A helper frees a prosthetic leg by pushing a spring-loaded shaft inward with one finger. This piece is what the finger meets, and it holds the spring in.

Datum: the mouth of the guide tube in which it slides.

- Guide: 12.6 mm bore, 22.5 mm deep.
- Shaft: ends in a shoulder 7.5 mm inside the mouth at rest, with an M4 stud that reaches 7 mm further out. Seen from outside, it turns clockwise as the leg's pin clicks in, and a one-way clutch keeps it from turning back.
- Spring: 10 mm outside. It stands on the guide's floor and pushes outward on this piece with up to about 8 N.
- Stroke: 6.5 mm inward. At full stroke the finger must still stay clear of the guide's rim.
- Touched daily, near sweat and clothing.
- Ten a year.

The piece slides in a bore, carries a thread and is touched every day, so I turn it from stainless 303, which needs no coating.

It is a plain cylinder of 12.4 mm, with 0.1 mm of room all round in the guide. Its inner face rests on the shaft's shoulder and covers the 10 mm spring. An M4 thread, 8.5 mm deep, takes the 7 mm stud with room to spare, so the face seats before the stud reaches the end. The thread is set in thread locker, because the spring's drag on the turning button, or a finger that twists it anticlockwise, would otherwise unscrew it.

The length follows from the stroke. At 18 mm the button stands 10.5 mm out of the guide at rest and still 4 mm at full stroke, so the fingertip does not meet the rim. The outer edge has a 1 mm chamfer for the finger and clothing. The inner one has 0.3 mm, to enter the bore easily. It is turned and tapped from one end, then faced and chamfered from the other.

CAD program (OpenSCAD, mm):

```openscad
// Lock button, as it stands at rest. z runs outward along the shaft: its shoulder is at z = 35 and the guide's mouth at z = 42.5.

$fn = 96;
eps = 0.01;

M4 = 4;
M4_PITCH = 0.7;
M4_DRILL = 3.3;
KNOB_D = 12.4;
KNOB_AT = [35, 53];
KNOB_THREAD = 7;

function drilled_depth(pitch, depth) = depth + 1.6 * pitch;

// A hole upwards from z = 0, open at the bottom.
module hole(d, depth) {
    translate([0, 0, -eps])
        cylinder(d = d, h = depth + eps);
}

// A blind thread, with the drilled hole under it.
module tapped(d, drill, pitch, depth) {
    hole(d, depth);
    hole(drill, drilled_depth(pitch, depth));
}

module lock_button_section(foot = 0.3, top = 1) {
    r = KNOB_D / 2;
    polygon([
        [0, KNOB_AT[0]],
        [r - foot, KNOB_AT[0]],
        [r, KNOB_AT[0] + foot],
        [r, KNOB_AT[1] - top],
        [r - top, KNOB_AT[1]],
        [0, KNOB_AT[1]]
    ]);
}

difference() {
    rotate_extrude()
        lock_button_section();
    translate([0, 0, KNOB_AT[0]])
        tapped(M4, M4_DRILL, M4_PITCH, KNOB_THREAD + 1.5);
}
```
